The angle sensor at the back of a servo motor needs a lid against knocks and stray magnetic fields. Datum: the motor's rear face and shaft axis; positions (across, up) in mm.

- Centres on a ring 54.7 across and 1.5 high.
- Fixes to M3 threads at (±26, ±16.2), 6.5 deep.
- Covers a round board of 48; its screw heads end 15.3 from the datum.
- Holds a steel disc, 47 × 1, square to the axis and at least 3 clear of those heads.
- A rubber grommet, 12 wide and 14 long from the datum, sits in the top wall.
- A key for the motor's mounting bolts passes from behind at (±24.75, ±24.75), where a 9.2 circle stays free.
- Room: 60 square, 26 long.
- Carries no load. 10,000 a year, indoors.

Nothing inside depends on exact centring, so the cover can be used as cast, in A380, with no machining. Its 55 mm bore leaves 0.15 mm a side on the ring.

The outside follows the motor's section, with open corners for the bolt key, and drafts by 1.1°. The main core drafts by 2.3°. The cover is 23 mm long with a 2 mm end wall. The steel disc is bonded there, its near face at 20 mm, which leaves 4.7 mm over the screw heads.

The four screw holes are cored, tapering from 4.8 to 3.4 mm. The screw seats stop at 19 mm, so a standard M3 × 25 screw reaches 6 mm into the thread and its head stays inside the outline. Side pockets hollow out the lobes that carry no screw, but only to 17 mm. The last 6 mm of these lobes stay solid, about twice as thick as the side walls, so shrinkage pores can form there; a cover that carries no load and seals nothing can bear them.

The grommet's notch opens at the joint face and narrows from 13 to 12 mm, so the core pulls straight and the rubber is held at its far end.

CAD program (build123d, mm):

```python
"""Encoder cover."""

import math
from build123d import *

FRAME = 60
COVER_L = 23
CAST_R = 0.8
M3_CLEAR = 3.4
LOBE_A, LOBE_B, LOBE_R = 26, 16.2, 4  # the flutes between the lobes take an M5 cap screw with a DIN 127 or ISO 7092 washer
SHIELD_SCREWS = [(i * LOBE_B, j * LOBE_A) for i in (1, -1) for j in (1, -1)]
COVER_SCREWS = [(i * LOBE_A, j * LOBE_B) for i in (1, -1) for j in (1, -1)]
BOLT_CIRCLE = 70
BOLT = BOLT_CIRCLE / 2 * math.cos(math.radians(45))
COVER_EAR_L, COVER_RELIEF_AT, COVER_RELIEF_R = 19, (22.6, 11.7), 3.6
COVER_BORE, COVER_END_BORE, COVER_WALL, COVER_DRAFT, COVER_CORE_DRAFT = 55, 50, 2, 1.1, 2.3
GROMMET_W = 12
GROMMET_L = 14
ON = (Align.CENTER, Align.CENTER, Align.MIN)


def polar(r, degrees):
    return r * math.cos(math.radians(degrees)), r * math.sin(math.radians(degrees))


def drafted(sketch, start, depth, angle, radius=CAST_R):
    """Bodies or pockets that taper away from z = start and end in a radius; a negative depth runs down."""
    plane = Plane.XY.offset(start)
    bodies = []
    for face in sketch.faces():
        with BuildPart() as body:
            extrude(plane * face, amount=abs(depth), dir=(0, 0, 1))
            draft(body.faces().sort_by(Axis.Z)[1:-1], plane, angle)
            if radius:
                fillet(body.edges().group_by(Axis.Z)[-1], radius)
            if depth < 0:
                mirror(about=plane, mode=Mode.REPLACE)
        bodies.append(body.part.solid())
    return Compound(bodies)


def motor_section():
    """The frame's outline: eight screw lobes, and a flute at each corner for the mounting bolts."""
    span = math.dist((LOBE_A, LOBE_B), (BOLT, BOLT))
    flat = (FRAME / 2, LOBE_B)
    blend = (LOBE_A + (BOLT - LOBE_A) * LOBE_R / span, LOBE_B + (BOLT - LOBE_B) * LOBE_R / span)
    with BuildSketch() as corner:
        with BuildLine():
            RadiusArc(flat, blend, -LOBE_R)
            ThreePointArc(blend, polar(BOLT_CIRCLE / 2 - span + LOBE_R, 45), blend[::-1])
            RadiusArc(blend[::-1], flat[::-1], -LOBE_R)
            Polyline(flat[::-1], (flat[1], FRAME), (FRAME, FRAME), (FRAME, flat[1]), flat)
        make_face()
    with BuildSketch() as section:
        Rectangle(FRAME, FRAME)
        with PolarLocations(0, 4):
            add(corner.sketch, mode=Mode.SUBTRACT)
    return section.sketch


def cover_outside():
    with BuildPart() as body:
        extrude(motor_section(), amount=COVER_L, taper=COVER_DRAFT)
        with BuildSketch(Plane.XY.offset(COVER_EAR_L)):
            with GridLocations(2 * COVER_RELIEF_AT[0] + 16, 2 * COVER_RELIEF_AT[1] + 16, 2, 2):
                RectangleRounded(16, 16, COVER_RELIEF_R)
        extrude(amount=COVER_L - COVER_EAR_L + 1, taper=-2.5, mode=Mode.SUBTRACT)
    return body.part


step = COVER_EAR_L - COVER_WALL
with BuildSketch() as room:
    Circle(COVER_BORE / 2)
    for x, y in SHIELD_SCREWS:
        SlotCenterPoint((0.85 * x, 0.85 * y), (x, y), 5)
    fillet([v for v in room.vertices() if abs(math.hypot(v.X, v.Y) - COVER_BORE / 2) < 0.01 and abs(v.Y) > 1], 1)
with BuildSketch() as end_room:
    Circle(COVER_END_BORE / 2)
with BuildPart() as cover:
    add(cover_outside())
    add(drafted(room.sketch, 0, step, COVER_CORE_DRAFT), mode=Mode.SUBTRACT)
    add(drafted(end_room.sketch, step, COVER_L - COVER_WALL - step, 4.5), mode=Mode.SUBTRACT)
    with Locations(*COVER_SCREWS):
        Cone(2.4, M3_CLEAR / 2, COVER_EAR_L, align=ON, mode=Mode.SUBTRACT)
    # Notch for the grommet
    with BuildSketch(Plane.XZ.offset(-FRAME / 2 - 1)) as notch:
        Trapezoid(GROMMET_W + 1, GROMMET_L, 88, align=(Align.CENTER, Align.MIN))
        fillet(notch.vertices().group_by(Axis.Y)[-1], 1)
    extrude(amount=6, mode=Mode.SUBTRACT)

result = cover.part
```
